- Closes one side of a robot's battery bay, and comes off whole for battery changes.
- Datum: floor level and the middle of the bay.
- Frame: outer faces of the posts 277 mm either side; top of the rail at 760; floor plate at 282.
- M5 threads in the frame: at height 745, at 0 and ±200; at height 300, at ±262.
- The door carries an angle with four sonar modules, through M5 threads at height 300, ±160. The modules look out through the door and fill heights 325 to 465, out to ±204.
- Above them a clear pane lets people see into the bay, up to the rail's lower edge at 730.
- Load: about 2 kg of sonars and angle, and being leaned on.
- Two a year.

A flat sheet does nearly all of this, so the door is laser-cut from 3 mm S235 with no folds. It measures 554 × 476 mm, flush with the posts and the top rail and 2 mm clear of the floor plate.

Two openings, each 490 mm wide, leave a frame with 32 mm sides. The lower runs from 322 to 474 and clears the sonars by 3 mm below and 9 mm above. The upper, from 490 to 718, is for the pane.

The 16 mm bar between them takes two of the pane's four M3 threads, which 3 mm of steel can hold directly. Five 5.5 mm holes fix the door to the frame and two more hold the sonar angle, so everything comes away together.

On its own, the bar between the openings is too weak to be leaned on. Its section modulus is 16 × 3² / 6 = 24 mm³, so even with both ends held fast, 8 × 235 × 24 / 490 = 92 N at its middle bends it for good. So a 12 mm square steel bar, 540 mm long, is welded across the door's front at height 482. Its ends lap onto the door's sides, which the posts back. With 288 mm³, 300 N at the middle then gives 300 × 490 / 4 / 288 = 128 MPa, against a yield of 235. The pane's two lower threads are tapped after welding, 6 mm deep, through the sheet and on into the steel bar, so that the screws don't run up against it.

The part in CadQuery (millimetres):

```python
"""Door, drawn lying flat: X runs along the bay from its middle, Y is the height above the floor, Z points outward."""

import cadquery as cq

TUBE = 30
POST_Y = 262
TOP_Z = 760
RAIL_Z = TOP_Z - TUBE / 2
BAY_Y = POST_Y + TUBE / 2
DOOR = dict(t=3, bottom=284, open_y=245, sonars=(322, 474), window=(490, 718), low_z=300, top_y=(-200, 0, 200), sill_y=(-160, 160))
WINDOW_SCREWS = [(y, z) for y in (-170, 170) for z in (482, 724)]
STIFFENER = dict(y=270, z=482, w=12, thread=6)  # a square bar, welded across the front; the lower window screws' threads run on into it
PITCH = {2: 0.4, 2.5: 0.45, 3: 0.5, 4: 0.7, 5: 0.8, 6: 1, 8: 1.25, 10: 1.5}
CLEAR = {2: 2.4, 2.5: 2.9, 3: 3.4, 4: 4.5, 5: 5.5, 6: 6.6, 8: 9, 10: 11}


def plate(half_width, low, high, t, r):
    """A plate with rounded corners, centred on X and standing on Z = 0."""
    return (
        cq.Workplane("XY")
        .center(0, (low + high) / 2)
        .rect(2 * half_width, high - low)
        .extrude(t)
        .edges("|Z")
        .fillet(r)
    )


def drill(points, d, depth):
    return cq.Workplane("XY").pushPoints(points).circle(d / 2).extrude(depth)


def tap(points, m, depth):
    """Blind threads, with the core hole two pitches deeper."""
    return drill(points, m - PITCH[m], depth + 2 * PITCH[m]).union(drill(points, m, depth))


def make_door():
    t = DOOR["t"]
    door = plate(BAY_Y, DOOR["bottom"], TOP_Z, t, 3)
    for low, high in (DOOR["sonars"], DOOR["window"]):
        door = door.cut(plate(DOOR["open_y"], low, high, t, 3))

    screws = [(y, RAIL_Z) for y in DOOR["top_y"]] + [(y, DOOR["low_z"]) for y in (*DOOR["sill_y"], -POST_Y, POST_Y)]
    door = door.cut(drill(screws, CLEAR[5], t))

    s = STIFFENER
    bar = cq.Workplane("XY", origin=(0, s["z"], t)).rect(2 * s["y"], s["w"]).extrude(s["w"])
    door = door.union(bar)

    door = door.cut(drill([p for p in WINDOW_SCREWS if p[1] != s["z"]], 3, t))
    door = door.cut(tap([p for p in WINDOW_SCREWS if p[1] == s["z"]], 3, s["thread"]))
    return door


result = make_door()
```
